Each side frame of a tracked machine base needs an upright wall on the side that faces the machine's middle. Take x forward from the drive axle and z up from the ground.

The wall stands on a strip at z = 220 and carries a top plate at z = 420. At the rear it meets an end plate at x = 285. Three cross beams, 130 wide and reaching from z = 290 to 450, butt against its outer face at x = 495, 1,735 and 2,080. Two upright cross plates, 25 mm thick, are welded inside, from x = 495 to 520 and from 1,535 to 1,560. A 15 mm backing plate lies inside from x = 1,560 to 2,065. Rails for the front wheel are welded inside, from x = 2,065 to 2,525. A sloping cover at 45° closes the top front corner, starting at x = 2,490.

Worst downward load: half of an 8 t payload, 39 kN, down through one beam. Mud and stones outside. Nothing may pass x = 2,600. We need 240 a year.

The wall is a web between strip and top plate, so a flat plate does the job. I laser-cut it from 10 mm S355, which welds well to everything around it. In shear it is lightly loaded: 39,000 N / (200 × 10 mm) = 20 MPa. The beams' ends also try to bend the plate locally, and the backing plate helps it behind the second beam and part of the third. Behind the first beam, the cross plate at x = 495 does so.

The outline runs from x = 285 to 2,535 and from z = 220 to 420. The tip stands 10 mm past the rails, which leaves room for a weld round their ends. The top front corner is cut back 45 × 45 mm to carry the sloping cover. The lower one rises 20 mm over the last 45.

There are no openings. Nothing has to be reached from this side.

CAD program (CadQuery, mm):

```python
"""Inner wall, drawn lying flat: x is forward from the drive axle, y is the height above the ground, and z is the plate's thickness."""

import cadquery as cq

WALL_T = 10
FRAME_LOW = 200
FRAME_TOP = 430
END_X = 260
END_T = 25
FRAME_X0, FRAME_X1 = END_X + END_T, 2535
NOSE_X, NOSE_TOP, NOSE_LOW = 2490, 375, 240
STRIP_T = 20
WALL_LOW = FRAME_LOW + STRIP_T
WALL_TOP = FRAME_TOP - WALL_T

result = (
    cq.Workplane("XY")
    .polyline([
        (FRAME_X0, WALL_LOW),
        (NOSE_X, WALL_LOW),
        (FRAME_X1, NOSE_LOW),
        (FRAME_X1, NOSE_TOP),
        (NOSE_X, WALL_TOP),
        (FRAME_X0, WALL_TOP),
    ])
    .close()
    .extrude(WALL_T)
)
```
